A servo moves the control surface on each upper fin of a survey drone. It needs a flush cover that carries it and comes out with it for service. Positions are from the window's centre; x runs aft, y along the fin towards its tip.

- Window in the fin's lower skin: 51 x 53 mm, corner radius 3.5 mm, with a seat 1 mm below the surface.
- Four 2.2 mm tapping screws at x ±21, y ±22.
- The hinge line, and with it the servo, is turned 9.5° from the fin's length, with its tip end aft.
- In the servo's own turned axes: M2 threads at (-8, -12) and (8, -4); shaft at x -5, parallel to the cover and 6 mm inside its outer face.
- Servo arm: 12 mm long, 5 mm wide, 2 mm thick, centred at y 13, with the pushrod beside it at y 16. It must reach outside and swing about ±25°.
- Peak servo torque: 1 N m.
- Rain outside. 300 a year.

At 1 N m the 12 mm arm pushes with 83 N, and the push lies 24 mm to one side of the two servo screws. The worse screw then sees about 135 N, or 67 MPa on a 2 mm screw in a 1 mm plate. Phenolic laminate bears that and stands rain, and only 1 mm fits flush in the seat.

The plate is routed, 50 x 52 mm with 3 mm corners, which leaves a 0.5 mm gap in the window. All six screw holes are 2.4 mm.

The outline stays square to the fin, while the servo's holes and the arm's slot are turned by 9.5°, so the pushrod works square to the hinge. The slot is 17 x 3.4 mm: 0.7 mm on each side of the arm, and long enough for its swing, which takes about 11 mm where it passes the plate.

The part in CadQuery (millimetres):

```python
"""Fin servo plate."""

import math
import cadquery as cq

COVER = 1
RUDDERVATOR = ((1179, 58), (1221, 309))
SERVO_PLATE = (50, 52)
PLATE_SCREWS = [(x, y) for x in (-21, 21) for y in (-22, 22)]
SERVO_SCREWS = [(-8, -12), (8, -4)]
SERVO_AXIS, SERVO_FACE, ARM_THICK = -5, 11, 2
ARM_Y = SERVO_FACE + 1 + ARM_THICK / 2


def servo_plate(inner, outer):
    """The flush cover that carries a servo, with the slot for its arm."""
    skew = math.degrees(math.atan2(outer[0] - inner[0], outer[1] - inner[1]))
    servo_cuts = (
        cq.Workplane("XY")
        .transformed(rotate=(0, 0, -skew))
        .pushPoints(SERVO_SCREWS)
        .circle(1.2)
        .pushPoints([(SERVO_AXIS, ARM_Y)])
        .slot2D(17, ARM_THICK + 1.4)
        .extrude(COVER, both=True)
    )
    return (
        cq.Workplane("XY")
        .box(*SERVO_PLATE, COVER)
        .edges("|Z")
        .fillet(3)
        .faces(">Z")
        .workplane(origin=(0, 0, 0))
        .pushPoints(PLATE_SCREWS)
        .hole(2 * 1.2)
        .cut(servo_cuts)
    )


result = servo_plate(*RUDDERVATOR)
```
